This is one of two opposite side walls of a garlic press. It also joins the chamber to the handle.

Datum: main pivot; x rearward along the handle, z up, y outward from the mid-plane.

- Chamber face at y = 10.5; a lever cheek moves at y = 13.3.
- Pivot journal, 6.9 mm, at the datum: 710 N.
- Hinge pin at x = −16.7, z = 1.7: its 4 mm tail is fixed flush with the outside; 1,035 N.
- Carries the edge of a perforated floor, whose side is at y = 10.4 from 15 to 43 mm behind the hinge. Ahead of that the floor narrows, to y = 8 at 6 mm. It slopes down rearward at 28.5°. Its underside lies 5.5 to 6.2 mm below the hinge, square to the slope.
- Rear end meets the opposite wall at y = 0, in a cap socket 15.2 mm high, centred on z = −2.5, from x = 41.5 to 43.5.
- The two walls share 17.7 N·m of handle bending at the cap.
- Wet food, dishwasher.
- 100,000 a year.

The wall has to be 10.5 mm off the mid-plane at the chamber and on it at the cap. One sheet can do both, so I blank and form it from 2.5 mm stainless steel 304, with two opposite 60° bends. Their inner radius is 2.5 mm, equal to the sheet.

At the cap, two tangs side by side make a section 5 × 15 mm: 17,700 / 187.5 = 94 MPa. The bends add local stress, so the neck is about 25 mm high and drops to the tang only 1 mm before the cap.

The floor needs a support that does not thicken the wall. The lower edge is coined inward to a ledge 0.8 mm wide, starting 1 mm behind the hinge, with a bevel outside.

The pivot hole is 7 mm, for 0.1 mm of play. The hinge hole is 4 mm, countersunk to 5.2 mm so that the pin's tail can be riveted flush.

The model, in FreeCAD:

```python
"""Far plate."""

import math

import FreeCAD as App
import Part
from FreeCAD import Vector


def sind(angle):
    return math.sin(math.radians(angle))


def cosd(angle):
    return math.cos(math.radians(angle))


def tand(angle):
    return math.tan(math.radians(angle))


def turned(corner, angle):
    x, z, *radius = corner
    return (x * cosd(angle) - z * sind(angle), x * sind(angle) + z * cosd(angle), *radius)


HANDLE_ANGLE = 28.5
TUBE_X = 43.5
AXIS_Z = -2.5
FRONT_CAP_T = 2
LEAD_IN = 0.5
FRONT_CAP_X = TUBE_X - FRONT_CAP_T
PIVOT_D = 7
PIN_TAIL_D = 4
SINK_D = 5.2
HINGE_LEVEL = (-15.5, -6.5)
HINGE_AT = turned(HINGE_LEVEL, -HANDLE_ANGLE)
CHAMBER_W, PLATE_T = 21, 2.5
FRAME_W = CHAMBER_W + 2 * PLATE_T
SIEVE_T, KNUCKLE_D = 1.8, 8  # the perforated floor bears the full grip with its holes blocked by skin
TONGUE_END = -1.2
CHAMBER_R = 42.5
WALL_R = CHAMBER_R + SIEVE_T / 2
FALL = 2
RISE = 2
ARCH_X = 17.5
FLOOR_R = 400
FLOOR = [turned((along, -(KNUCKLE_D + SIEVE_T) / 2, r), -FALL) for along, r in ((TONGUE_END, 0), (ARCH_X, FLOOR_R))]
FLOOR += [(WALL_R, FLOOR[1][1] + (WALL_R - FLOOR[1][0]) * tand(RISE), 0)]
FLOOR_UNDER = [(x, z - SIEVE_T / 2, r) for x, z, r in FLOOR]
NECK_X, NECK_ANGLE, TANG_X, TANG_H = 31, 60, 40.5, 15
NECK_R = 1.5 * PLATE_T  # on the middle of the sheet
FLANK_L = (CHAMBER_W / 2 - 2 * NECK_R * (1 - cosd(NECK_ANGLE))) / sind(NECK_ANGLE)
SOCKET_L = 2
TANG_END, TANG_LOW, TANG_TOP = FRONT_CAP_X + SOCKET_L, AXIS_Z - TANG_H / 2, AXIS_Z + TANG_H / 2
TANG_L = TANG_END - NECK_X - 2 * NECK_R * sind(NECK_ANGLE) - FLANK_L * cosd(NECK_ANGLE)
NOSE_X, REAR_X = -21, 30  # along the floor's slope
SOLE = [(NOSE_X, 0.5, 4), (NOSE_X, -12.8, 3), (2, -13.7, 400), (REAR_X, -12.7, 6.5), (REAR_X, 3, 5)]  # from the main pivot, along the floor's slope
TANG = [(TANG_X, TANG_LOW, 10), (TANG_END, TANG_LOW, LEAD_IN), (TANG_END, TANG_TOP, LEAD_IN), (TANG_X, TANG_TOP, PLATE_T / 2)]
SADDLE = [(TANG_X, 16, 3), (NECK_X, 14, 10), (22, 1.5, 8)]  # under the lever the neck stays deep right up to the cap, to bear the grip
PLATE = [*(turned(corner, -HANDLE_ANGLE) for corner in SOLE), *TANG, *SADDLE]
LEDGE_FROM, LEDGE_W, BEVEL_ANGLE, UNDER_SOLE = 1, 0.8, 50, -16
BELOW_SIEVE = [(NOSE_X, UNDER_SOLE, 0), (WALL_R, UNDER_SOLE, 0), FLOOR_UNDER[2], FLOOR_UNDER[1], turned((NOSE_X, -KNUCKLE_D / 2 - SIEVE_T, 0), -FALL)]


def outline(corners):
    """A closed outline through corners (x, z, radius), each rounded to its radius."""
    points = [Vector(x, 0, z) for x, z, radius in corners]
    starts, ends, arcs = [], [], []
    for i, corner in enumerate(points):
        radius = corners[i][2]
        back = (points[i - 1] - corner).normalize()
        ahead = (points[(i + 1) % len(points)] - corner).normalize()
        half = back.getAngle(ahead) / 2
        start = corner + back * (radius / math.tan(half))
        middle = corner + (back + ahead).normalize() * (radius / math.sin(half) - radius)
        end = corner + ahead * (radius / math.tan(half))
        starts.append(start)
        ends.append(end)
        arcs.append(Part.Arc(start, middle, end).toShape() if radius else None)
    edges = []
    for i, arc in enumerate(arcs):
        edges.append(Part.LineSegment(ends[i - 1], starts[i]).toShape())
        if arc:
            edges.append(arc)
    return Part.Face(Part.Wire(edges))


def bend(radius, angle):
    """The way along an arc that leaves the sheet's direction by angle."""
    return Vector(radius * sind(angle), -radius * (1 - cosd(angle)), 0)


def sheet_side(y, first_r, second_r):
    """The points of one side of the bent sheet, from the nose to the tang's end."""
    nose = Vector(2 * NOSE_X, y, -2 * FRAME_W)
    a = Vector(NECK_X, y, -2 * FRAME_W)
    b = a + bend(first_r, NECK_ANGLE)
    c = b + Vector(FLANK_L * cosd(NECK_ANGLE), -FLANK_L * sind(NECK_ANGLE), 0)
    d = c + bend(second_r, NECK_ANGLE)
    end = d + Vector(TANG_L, 0, 0)
    edges = [
        Part.LineSegment(nose, a).toShape(),
        Part.Arc(a, a + bend(first_r, NECK_ANGLE / 2), b).toShape(),
        Part.LineSegment(b, c).toShape(),
        Part.Arc(c, d - bend(second_r, NECK_ANGLE / 2), d).toShape(),
        Part.LineSegment(d, end).toShape(),
    ]
    return nose, end, edges


def bevelled_recess():
    """The recess below the sieve, its bevelled edge following the floor."""
    x, z, radius = FLOOR_UNDER[1]
    fall = Vector(cosd(FALL), 0, -sind(FALL))
    rise = Vector(cosd(RISE), 0, sind(RISE))
    up = Vector(sind(FALL), 0, cosd(FALL))
    start = Vector(x, 0, z) - fall * (radius * tand((FALL + RISE) / 2))
    centre = start + up * radius
    axis = Vector(0, -1, 0)
    inward = axis * LEDGE_W
    down = up * (UNDER_SOLE - z)
    profile = Part.Face(Part.makePolygon([
        start,
        start + inward - up * (LEDGE_W * tand(BEVEL_ANGLE)),
        start + inward + down,
        start + down,
        start,
    ]))
    arch = profile.revolve(centre, axis, FALL + RISE)
    behind = profile.extrude(fall * -WALL_R)
    ahead = profile.rotated(centre, axis, FALL + RISE).extrude(rise * WALL_R)
    return arch.multiFuse([behind, ahead])


def plate_sheet():
    """The far plate's sheet with its neck bent, before it is cut to the outline."""
    y = (CHAMBER_W + PLATE_T) / 2
    wide, tight = NECK_R + PLATE_T / 2, NECK_R - PLATE_T / 2
    outer_nose, outer_end, outer = sheet_side(y + PLATE_T / 2, wide, tight)
    inner_nose, inner_end, inner = sheet_side(y - PLATE_T / 2, tight, wide)
    edges = [
        *outer,
        Part.LineSegment(outer_end, inner_end).toShape(),
        *reversed(inner),
        Part.LineSegment(inner_nose, outer_nose).toShape(),
    ]
    section = Part.Face(Part.Wire(Part.sortEdges(edges)[0]))
    sheet = section.extrude(Vector(0, 0, 4 * FRAME_W))

    outside = App.Placement(
        Vector(HINGE_AT[0], FRAME_W / 2, HINGE_AT[1]),
        App.Rotation(Vector(0, 1, 0), HANDLE_ANGLE),
    )
    depth = PLATE_T + LEDGE_W
    ahead = Part.makeBox(WALL_R, depth, 2 * WALL_R, Vector(LEDGE_FROM, -depth, -WALL_R))
    ledge = outline(BELOW_SIEVE).extrude(Vector(0, -depth, 0)).common(ahead)
    ledge.Placement = outside
    recess = bevelled_recess()
    recess.Placement = outside
    return sheet.fuse(ledge).removeSplitter().cut(recess)


blank = outline(PLATE).extrude(Vector(0, 2 * FRAME_W, 0))
blank.translate(Vector(0, -FRAME_W, 0))
pivot_hole = Part.makeCylinder(PIVOT_D / 2, 2 * FRAME_W, Vector(0, -FRAME_W, 0), Vector(0, 1, 0))
plate = plate_sheet().common(blank.cut(pivot_hole))

hinge = Vector(HINGE_AT[0], FRAME_W / 2, HINGE_AT[1])
pin_hole = Part.makeCylinder(PIN_TAIL_D / 2, CHAMBER_W, hinge, Vector(0, -1, 0))
sink = Part.makeCone(SINK_D / 2, 0, SINK_D / 2, hinge, Vector(0, -1, 0))
plate = plate.cut(pin_hole.fuse(sink)).removeSplitter()

result = plate
Part.show(result)
```
